We need the piece that holds the fixed end of a lift chain on the outer mast rail. Measure x forward from the rail's front edge and y outward from its back face.

The chain pulls straight up with 7.2 kN at x = 24.5, y = 95. It ends in an M16 stud, set by a nut above and one below. Beside it, a twin hose clamp must hold two hoses whose axes lie at y = 100, centred on x = 67.5. The clamp is 36 wide along x, its hose axes are 13.5 above its foot, and one M6 screw goes through it along y.

A lift ram of 65 diameter stands at x = -75.5, y = 60. The tower's wall is at y = 142. The rail is weldable steel. Indoor use, 300 a year.

The chain pulls 95 mm away from the rail, which makes 7.2 x 95 = 680 N m at the root. I cut the bracket from 40 mm S355 plate and weld it on. Beside its rounded corner it meets the rail over 31 mm, so the root section of 31 x 40 sees about 83 MPa in bending. The chain also pulls 40 mm forward of that section's middle, which twists it with 7.2 x 40 = 290 N m and adds about 34 MPa in shear. Together they make about 100 MPa, and the plate yields at 345.

The stud passes through a 17 mm hole, and the flat faces above and below carry its nuts. The plate's rear edge stops at x = -35, which leaves 8 mm to the ram. Its outer edge at y = 125 stays 17 from the tower.

For the hoses, the front of the plate steps back to a seat at y = 86.5, so that 13.5 more brings their axes to 100. The seat is 45 long and leaves 5 and 4 mm beside the clamp. An M6 thread, 12 deep, goes into it. All this is one flat outline with two drilled holes, so no second bracket is needed for the hoses.

CAD program (FreeCAD, mm):

```python
"""Anchor bracket. Holds the fixed end of a lift chain, and a hose clamp beside it.

The origin is the truck's, not the rail's: the rail's front edge lies at x = -529.5 and its back face at y = 410.
"""

import math

import FreeCAD as App
import Part
from FreeCAD import Vector

MAST_X = -605
RAIL_W = 151
RAIL_H = 60
RAIL_GAP = 5
INNER_TIP = 285
INNER_BACK = INNER_TIP + RAIL_H
OUTER_BACK = INNER_BACK + RAIL_GAP + RAIL_H
RAIL_FRONT = MAST_X + RAIL_W / 2
RAM_Y = 470
CHAIN_X = -505
SHEAVE_Y = 420
SHEAVE_R = 85
SHEAVE_W = 41
PULLEY_R = 90
PULLEY_W = 40
CLAMP_W = 36
CLAMP_H = 27
SHEAVE_X = CHAIN_X - 18
PULLEY_X = SHEAVE_X + SHEAVE_W
HOSE_X = PULLEY_X + PULLEY_W / 2
DROP_Y = SHEAVE_Y + PULLEY_R
LUG_T = 40
ANCHOR_HOLE = 17


def outline(points, radius):
    """A polygon with its corners rounded."""
    points = [Vector(x, y, 0) for x, y in points]
    corners = []
    for before, corner, after in zip(points[-1:] + points[:-1], points, points[1:] + points[:1]):
        u = (before - corner).normalize()
        v = (after - corner).normalize()
        half = u.getAngle(v) / 2
        setback = radius / math.tan(half)
        middle = corner + (u + v).normalize() * (radius / math.sin(half) - radius)
        corners.append((corner + u * setback, middle, corner + v * setback))
    edges = []
    for previous, (start, middle, end) in zip(corners[-1:] + corners[:-1], corners):
        edges.append(Part.LineSegment(previous[2], start).toShape())
        edges.append(Part.Arc(start, middle, end).toShape())
    return Part.Face(Part.Wire(edges))


root, tip, step, seat = RAIL_FRONT - 35, HOSE_X + CLAMP_W / 2 + 4, HOSE_X - CLAMP_W / 2 - 5, DROP_Y - CLAMP_H / 2
bracket = outline([(root, OUTER_BACK), (RAIL_FRONT + 5, OUTER_BACK), (tip, DROP_Y - 50), (tip, seat), (step, seat), (step, DROP_Y + 25), (RAIL_FRONT, DROP_Y + 25), (root, RAM_Y)], 4).extrude(Vector(0, 0, LUG_T))
bracket = bracket.cut(Part.makeCylinder(ANCHOR_HOLE / 2, LUG_T + 2, Vector(CHAIN_X, SHEAVE_Y + SHEAVE_R, -1)))
bracket = bracket.cut(Part.makeCylinder(3, 12, Vector(HOSE_X, seat, LUG_T / 2), Vector(0, -1, 0)))

result = bracket
Part.show(result)
```
